Design the body of a drive wheel, between a rubber tyre and a steel sleeve on the axle. Zero is the sleeve's inner end; plus is outward.

The sleeve is a 19.05 mm hexagon, 14 mm long, with a groove turned to 18 mm diameter and 3 mm wide at its middle. A washer of 21 mm presses on its outer end and must clamp steel only. The tyre is glued on and lies from −22.5 to +12.5; its bore tapers from 113 mm at the inner edge to 112.3 mm at the outer. The bearing barrel of the suspension arm, 37 mm across, reaches into the wheel up to −1.5.

The wheel carries 150 N, drives with up to 4 N m and takes about 75 N sideways when someone shoves the robot. It runs indoors on floors that may be damp. The yearly need is 2,000.

The tyre sits mostly inboard of the sleeve, over the arm's barrel, so the hub is a deep dish: a rim 35 mm wide with its web at +1 to +4. That leaves 2.5 mm between the web and the barrel.

I mould it in PA6-GF30 round the sleeve. The hexagon carries the torque, and plastic in the groove stops the sleeve from sliding out. The hub's boss is 0.5 mm shorter than the sleeve at each end, so the washer's clamp stays on steel and cannot creep away.

Rim and web are 3 mm thick. Ten ribs, 7.5 mm high and about 2 mm thick, run from the boss to the rim on the outer side and stiffen the web against the sideways push. The rim's outside tapers by 0.7 mm in diameter towards the outer edge, which is its draft.

CAD program (CadQuery, mm):

```python
"""Wheel hub. z points outward along the axle; the sleeve's inner end, the brief's zero, is at z = 33."""

import math
import cadquery as cq

WALL = 3  # rim and web
WHEEL_D = 125
WHEEL_W = 35
WHEEL_X = 145
TYRE_T = 6
ARM_X = 117
WHEEL_BEARING = (12, 28, 8)  # 6001
SEAT_END = 29
SPACER_L, HUB_D, HUB_L, HUB_RIBS = 4, 26, 14, 10
SLEEVE_FLATS = 19.05
SLEEVE_GROOVE = (18, 3)
SLEEVE_PROUD = 0.5


def tan(degrees):
    return math.tan(math.radians(degrees))


def turned(steps):
    """A round piece about z, from the (diameter, z) corners of its half section."""
    return cq.Workplane("XZ").polyline([(d / 2, z) for d, z in steps]).close().revolve(360, (0, 0), (0, 1))


HUB_Z = SEAT_END + SPACER_L
WHEEL_MID = WHEEL_X - ARM_X


def ring_groove(d, z, width):
    return cq.Workplane("XY").workplane(offset=z).circle(d).circle(d / 2).extrude(width)


AXLE_D = WHEEL_BEARING[0]
RIM_D = WHEEL_D - 2 * TYRE_T
RIM_Z0, RIM_Z1 = WHEEL_MID - WHEEL_W / 2, WHEEL_MID + WHEEL_W / 2
RIM_TAPER = 2 * WHEEL_W * tan(0.6)
WEB_Z = HUB_Z + 1
SLEEVE_GROOVE_Z = HUB_Z + (HUB_L - SLEEVE_GROOVE[1]) / 2


def sleeve_blank():
    return (
        cq.Workplane("XY")
        .workplane(offset=HUB_Z)
        .polygon(6, SLEEVE_FLATS / math.cos(math.pi / 6))
        .extrude(HUB_L)
        .cut(ring_groove(SLEEVE_GROOVE[0], SLEEVE_GROOVE_Z, SLEEVE_GROOVE[1]))
    )


web, inside, low, high = WEB_Z + WALL, RIM_D - 2 * WALL, HUB_Z + SLEEVE_PROUD, HUB_Z + HUB_L - SLEEVE_PROUD

hub = turned([
    (AXLE_D, low), (HUB_D, low), (HUB_D + 1, WEB_Z), (inside - 0.6, WEB_Z),
    (inside, RIM_Z0), (RIM_D, RIM_Z0), (RIM_D - RIM_TAPER, RIM_Z1), (inside - 0.2, RIM_Z1),
    (inside - 0.6, web), (HUB_D, web), (HUB_D - 0.6, high), (AXLE_D, high),
])

# inner corner between web and rim
hub = (
    hub.edges("%CIRCLE")
    .filter(lambda e: abs(e.radius() - (inside - 0.6) / 2) < 0.01 and abs(e.Center().z - WEB_Z) < 0.01)
    .fillet(1.5)
)

rib = (
    cq.Workplane("YZ")
    .workplane(offset=HUB_D / 2 - 1)
    .polyline([(-1.1, web), (1.1, web), (0.9, RIM_Z1 - 1), (-0.9, RIM_Z1 - 1)])
    .close()
    .extrude((inside - HUB_D) / 2 + 1.5)
)
for k in range(HUB_RIBS):
    hub = hub.union(rib.rotate((0, 0, 0), (0, 0, 1), k * 360 / HUB_RIBS))

result = hub.cut(sleeve_blank())
```
